Needed: 10 a year, two to a robot. The plate joins the upper arm to the shaft on which it rolls. Positions are from the shaft's axis, across and up.
- Behind it is the shaft's flange, 56 mm across, with a 20 mm pilot and six M6 threads on a 42 mm circle. These screws go in from the arm's side.
- In front stand the ends of two arm plates, each 12 mm thick. The lower is centred 2 mm down, with M6 threads at ±35 and ±51 and 4 mm dowels at ±43. The upper is centred 84 mm up, with M6 threads at 0 and ±16 and dowels at ±8.
- A 16 mm steel peg, 64.9 mm up, carries a buffer 10 to 26 mm behind the plate. At 41° of roll it meets a stop with up to 5.4 kN.
- A 6 mm gauge pin passes at ±40 across, 30 up.
- The arm bends its joint with the plate with up to 430 N m.

The peg decides the material. Its buffer acts 24 mm from the middle of a 12 mm plate, so 5.4 kN tips it with 130 N m. The pressure in the hole peaks near 5,400 / (16 × 12) + 6 × 130,000 / (16 × 12²), about 366 MPa. That is above the yield of 6061, about 275, and below that of 7075, about 500. So it is 7075, milled and hard enough to hold the press fit.

The arm plates lie 86 mm apart, which turns 430 N m into 5 kN of push and pull. Three M6 screws at the top and four at the foot hold that, and dowels set the place.

The outline runs from 116 mm wide at the lower plate to 50 mm at the upper, with a round foot over the shaft's flange. The shaft's screw heads sink 7 mm and leave 5 mm under them. A small window lies between pilot and peg.

The model, in OpenSCAD:

```openscad
// Root plate. x runs across and y up from the shaft's axis; z runs from the shaft's flange, at 0, toward the arm.

$fn = 96;
eps = 0.01;

CLEAR = 6.6;  // M6
COUNTERBORE = 11;
PLATE = 12;
LEAD_IN = 0.5;
A2_TRAVEL = 40;
BUFFER_OVERRUN = 1;  // an axis meets its buffer so many degrees past its travel; at full thrust it gives about one more
MASTER_PIN = 6;  // an axis is zeroed by a gauge pin through a reamed hole in each link

TIGHT = 0.02;
STOP_D = 16;
GIMBAL_TOP = 38;
PEG_SLEEVE_D = 22;  // on a peg in the root plate; it lands on the stop's flat top, GIMBAL_TOP above the shaft's axis, at each end of A2, the arm's roll
PEG_Z = (GIMBAL_TOP + PEG_SLEEVE_D / 2) / cos(A2_TRAVEL + BUFFER_OVERRUN);
SWING_MASTER = [-40, 30];
ROOT_R = 28;
ROOT_PILOT = 20;
SWING_BOLTS = circle_of(42, 6);
// middles of the two plates
ARM_FLOOR = -2;
ARM_ROOF = 84;
FLOOR_BOLTS = both([35, 51]);
FLOOR_DOWELS = both([43]);
ROOF_BOLTS = [-16, 0, 16];
ROOF_DOWELS = both([8]);

function circle_of(d, count) =
    [for (k = [0 : count - 1]) d / 2 * [cos(k * 360 / count), sin(k * 360 / count)]];

function grid(xs, ys) = [for (x = xs, y = ys) [x, y]];

function both(values) = [for (v = values, side = [-1, 1]) side * v];

// An outline from its half at +x.
function whole(half) = concat(
    half,
    [for (i = [len(half) - 1 : -1 : 0]) [-half[i][0], half[i][1], half[i][2]]]
);

function frame(x0, x1, y0, y1, r) = [[x0, y0, r], [x1, y0, r], [x1, y1, r], [x0, y1, r]];

function xy(p) = [p[0], p[1]];
function unit(v) = v / norm(v);

// The arc of radius r that rounds corner p between its neighbours a and b.
function corner_arc(a, p, b, r) =
    let (
        u = unit(a - p),
        v = unit(b - p),
        half = acos(u * v) / 2,
        centre = p + unit(u + v) * r / sin(half),
        start = p + u * r / tan(half) - centre,
        turn = sign(cross(v, u)) * (180 - 2 * half),
        steps = ceil(abs(turn) * $fn / 360)
    )
    [for (k = [0 : steps])
        let (t = turn * k / steps)
        centre + [start[0] * cos(t) - start[1] * sin(t), start[0] * sin(t) + start[1] * cos(t)]];

// A polygon; the third number of each point rounds that corner.
module outline(points) {
    n = len(points);
    polygon([
        for (i = [0 : n - 1])
            each corner_arc(xy(points[(i + n - 1) % n]), xy(points[i]), xy(points[(i + 1) % n]), points[i][2])
    ]);
}

module holes(d, points, start = -eps, end = PLATE + eps) {
    for (p = points)
        translate([p[0], p[1], start])
            cylinder(d = d, h = end - start);
}

module counterbored(points, seat) {
    holes(CLEAR, points);
    holes(COUNTERBORE, points, seat);
}

// For the gauge pin that zeroes an axis.
module master_holes(points) {
    holes(MASTER_PIN + TIGHT, points);
}

// A bore with a lead-in at its mouth.
module seat(d) {
    holes(d, [[0, 0]]);
    translate([0, 0, -eps])
        cylinder(r1 = d / 2 + LEAD_IN + eps, r2 = d / 2, h = LEAD_IN + eps);
}

difference() {
    linear_extrude(PLATE)
        difference() {
            outline(whole([
                [14, -ROOT_R, 14],
                [32, ARM_FLOOR - 7, 8],
                [58, ARM_FLOOR - 7, 3],
                [58, 10, 6],
                [25, ARM_ROOF + PLATE / 2, 3]
            ]));
            outline(frame(-22, 22, 33, 48, 7));
        }
    holes(STOP_D - TIGHT, [[0, PEG_Z]]);
    master_holes(grid(both([SWING_MASTER[0]]), [SWING_MASTER[1]]));
    seat(ROOT_PILOT);
    counterbored(SWING_BOLTS, 5);
    holes(CLEAR, concat(grid(FLOOR_BOLTS, [ARM_FLOOR]), grid(ROOF_BOLTS, [ARM_ROOF])));
    holes(4 - TIGHT, concat(grid(FLOOR_DOWELS, [ARM_FLOOR]), grid(ROOF_DOWELS, [ARM_ROOF])));
}
```
